The visible face of a tool box drawer covers the opening, stops the drawer when it is pushed home and sheds rain, 3,000 a year for two drawers per box. From the middle of the drawer body's lower front edge, the opening is 640 wide and runs from 3 mm below to 78 mm above, with 30 mm wide flat returns beside it; a drip lip hangs 87 mm up over the upper drawer, and the next drawer's face begins 29 mm below. Rivets of 4.8 mm hold it to the body and to a lock keeper at 298 and 19.5 mm each side, 17 and 52 mm up, and hold a handle each side of the middle, centred at 169 mm, with rivets 41 mm out at 52 mm up and 30 mm out at 15 mm up.

Water running down the box has to be thrown clear of the drawer below, so the foot of the plate flares outward. That takes one bend in laser-cut 1.52 mm DC01, powder coated.

The plate is 670 mm wide and laps each return by 15 mm; these laps are the drawer's stop when it is pushed in. Its top edge is 83 mm up, 5 mm above the opening and 4 mm under the drip lip.

The bend lies 5 mm below the datum, just past the opening's lower edge. From there a 21 mm flare leans out at 30 degrees, so water drips off 21 x sin 30 = 10.5 mm ahead of the face. It ends about 5 mm above the next drawer's face. The corners are rounded to 12 mm, since hands and legs pass them. The sixteen 5.1 mm holes match the rivet positions given.

The model, in CadQuery:

```python
"""Drawer front."""

from math import cos, radians, sin, tan
import cadquery as cq

T, BEND_R = 1.52, 1.5  # 16 gauge, and its inside radius
RIVET_HOLE = 5.1
FACE_W, FACE_TOP, FACE_CREASE, FACE_R, FLARE, FLARE_ANGLE = 670, 83, -5, 12, 21, 30
RIVET_ROWS, FACE_RIVET_X, KEEPER_RIVET_X, PULL_X = (17, 52), 298, 19.5, 169
PULL_Z = 37
PULL_RIVETS = [(-41, 15), (41, 15), (-30, -22), (30, -22)]
SIDES = (-1, 1)
KEEPER_RIVETS = [(s * KEEPER_RIVET_X, z) for s in SIDES for z in RIVET_ROWS]
FACE_RIVETS = [(s * FACE_RIVET_X, z) for s in SIDES for z in RIVET_ROWS]
PULL_HOLES = [(s * PULL_X + x, PULL_Z + z) for s in SIDES for x, z in PULL_RIVETS]

flare = radians(FLARE_ANGLE)
tip = (-T - FLARE * sin(flare), FACE_CREASE - FLARE * cos(flare))
far_tip = (tip[0] + T * cos(flare), tip[1] - T * sin(flare))
far_crease = FACE_CREASE - T * tan(flare / 2)

face = (
    cq.Workplane("YZ")
    .polyline([(-T, FACE_TOP), (-T, FACE_CREASE), tip, far_tip, (0, far_crease), (0, FACE_TOP)])
    .close()
    .extrude(FACE_W / 2, both=True)
)

# The bend
face = face.edges("|X").edges(cq.selectors.NearestToPointSelector((0, -T, FACE_CREASE))).fillet(BEND_R)
face = face.edges("|X").edges(cq.selectors.NearestToPointSelector((0, 0, far_crease))).fillet(BEND_R + T)

# The edges across the sheet at the far end of each flange, for rounding its corners
face = face.edges("%LINE").filter(lambda e: abs(e.Length() - T) < 1e-4).fillet(FACE_R)

holes = (
    cq.Workplane("XZ")
    .pushPoints(FACE_RIVETS + KEEPER_RIVETS + PULL_HOLES)
    .circle(RIVET_HOLE / 2)
    .extrude(2 * T, both=True)
)

result = face.cut(holes)
```
